A humanoid's torso is a box frame, and this is its front. It ties base, shelves and shoulders together and carries the computers. Heights z are from the hip line, y from the middle.

M4 threads in the frame behind it: base (±50; 266, 292, 318, 344), shelves (±90; 356, 452, 548), shoulder plates (±92; 572, 620). Two 5 mm pins stand out of the base at (±50; 279); one is relieved sideways.

On its front: computer, 380 g, M3 threads at (±44; 468, 532); controller, 150 g, (±40; 378, 426); camera, 50 g, (±10; 590). M3 screws of the covers come in from the front at (±104; 400), (±30; 628) and (±88; 340).

Two batteries slide in sideways, 0.3 mm behind the wall. Grooves in them leave 3 mm behind it at z = 366 to 441 and 462 to 537.

The waist drive twists the frame with 150 N m; the rear wall is 107 mm behind. The covers leave y = ±65 at z = 260, widening to ±118 at 350. Fifty a year, as light as possible.

It's a flat plate with many holes, so it is cut by laser from 3 mm 7075. Threads and pin holes follow in a jig. At this volume no tool is needed.

Three millimetres give the covers' M3 screws six turns of thread. The twist puts 150 / 0.107 = 1.4 kN across the wall. The relieved pin can't hold sideways. If the other takes all of it, it presses 1400 / (5 × 3) = 93 MPa on its hole. The pins also set the wall's place, so the M4 holes can be 4.5 mm wide.

Its edge follows the covers: 57 mm from the middle at the bottom, 110 from z = 350 to 552, then 97 at the shoulders.

Fourteen windows lighten it. They leave upright bands along the rows of screws and cross bands at each shelf, where the loads come in. Computers and camera are screwed on from behind through 3.4 mm holes. The screws have button heads, 1.65 mm high, which pass in the batteries' grooves; cap heads, 3 mm high, would rub.

CAD program (build123d, mm):

```python
"""Front wall."""

import math
from build123d import *

def grid(xs, ys):
    return [(x, y) for x in xs for y in ys]


def both(v):
    return -v, v


CLEAR = {2.5: 2.9, 3: 3.4, 4: 4.5, 5: 5.5, 6: 6.6}
SLIP = 0.01
BASE_Z = (262, 270)
WALL = 3
WEB_Y = 50
BASE_SCREWS, BASE_DOWELS = grid(both(WEB_Y), (266, 292, 318, 344)), grid(both(WEB_Y), [279])
SHELF_Z = (352, 448, 544)
SHELF = 8
SHELF_SCREWS = both(90)
SHOULDER_SCREWS = (572, 620)
WALL_SCREWS = BASE_SCREWS + grid(SHELF_SCREWS, [z + SHELF / 2 for z in SHELF_Z]) + grid(both(92), SHOULDER_SCREWS)
CHEST_SCREWS = [*grid(both(104), [400]), *grid(both(30), [628])]
BELLY_SCREWS = grid(both(88), [340])
COMPUTER, COMPUTER_Z, CONTROLLER, CONTROLLER_Z, CAMERA_Z = (104, 80, 40), 500, (96, 64, 26), 402, 590
ADD = Mode.ADD
CUT = Mode.SUBTRACT


def mirrored(half):
    """Corners of an outline that is symmetric about its upright axis."""
    return [*half, *((-c[0], *c[1:]) for c in reversed(half))]


def disc(d, at=(0, 0)):
    return Face(Wire.make_circle(d / 2, Plane(origin=at)))


def chained(bends):
    """A face from corners (one point) and arcs (three points), joined by straight lines."""
    edges = []
    for bend, after in zip(bends, bends[1:] + bends[:1]):
        if len(bend) == 3:
            edges.append(Edge.make_three_point_arc(*bend))
        if (after[0] - bend[-1]).length > 1e-6:
            edges.append(Edge.make_line(bend[-1], after[0]))
    face = Face(Wire(edges))
    return face if face.normal_at().Z > 0 else -face


def outline(corners, radius=0):
    """A face through corners (x, y) or (x, y, radius)."""
    points, bends = [Vector(*c[:2]) for c in corners], []
    for k, corner in enumerate(corners):
        p, r = points[k], corner[2] if len(corner) > 2 else radius
        a, b = (points[k - 1] - p).normalized(), (points[(k + 1) % len(points)] - p).normalized()
        half = math.acos(max(-1, a.dot(b))) / 2
        bends.append([p + a * (r / math.tan(half)), p + (a + b).normalized() * (r / math.sin(half) - r), p + b * (r / math.tan(half))] if r else [p])
    return chained(bends)


def slab(sketch, z0, z1, mode=ADD, on=Plane.XY):
    """Extrudes a sketch, or a list of them, between two heights over a plane."""
    faces = [on.offset(min(z0, z1)) * f for s in (sketch if isinstance(sketch, list) else [sketch]) for f in s.faces()]
    extrude(faces, amount=abs(z1 - z0), dir=on.z_dir, mode=mode)


def drill(spots, d, z0, z1, on=Plane.XY):
    slab([disc(d, p) for p in spots], z0, z1, CUT, on)


def wall_blank(windows):
    """What both walls share; the sketch is (y, z) of the torso."""
    slab(outline(mirrored([(37, BASE_Z[0], 3), (42, BASE_Z[0] - 1.3, 3), (57, BASE_Z[0] - 1.3, 3), (110, 350), (110, 552), (97, 570), (97, 628, 4), (40, 636)]), 8), 0, WALL)
    slab([outline([(side * y, z) for y, z in w], 5) for w in windows for side in (-1, 1)], 0, WALL, CUT)
    drill(WALL_SCREWS, CLEAR[4], 0, WALL)
    drill(BASE_DOWELS, 5 + SLIP, 0, WALL)


def unit_screws(size, z):
    return grid(both(size[0] / 2 - 8), [z + dz for dz in both(size[1] / 2 - 8)])


with BuildPart() as part:
    wall_blank([[(5, 278), (43, 278), (43, 346), (5, 346)], [(57, 292), (78, 330), (74, 346), (57, 346)], [(52, 368), (96, 368), (96, 442), (52, 442)], [(54, 462), (98, 462), (98, 538), (54, 538)],
                [(22, 558), (84, 558), (84, 618), (22, 618)], [(4, 368), (32, 368), (32, 442), (4, 442)], [(4, 462), (36, 462), (36, 538), (4, 538)]])
    drill(unit_screws(COMPUTER, COMPUTER_Z) + unit_screws(CONTROLLER, CONTROLLER_Z) + grid(both(10), [CAMERA_Z]), CLEAR[3], 0, WALL)
    drill(CHEST_SCREWS + BELLY_SCREWS, 3, 0, WALL)

result = part.part
```
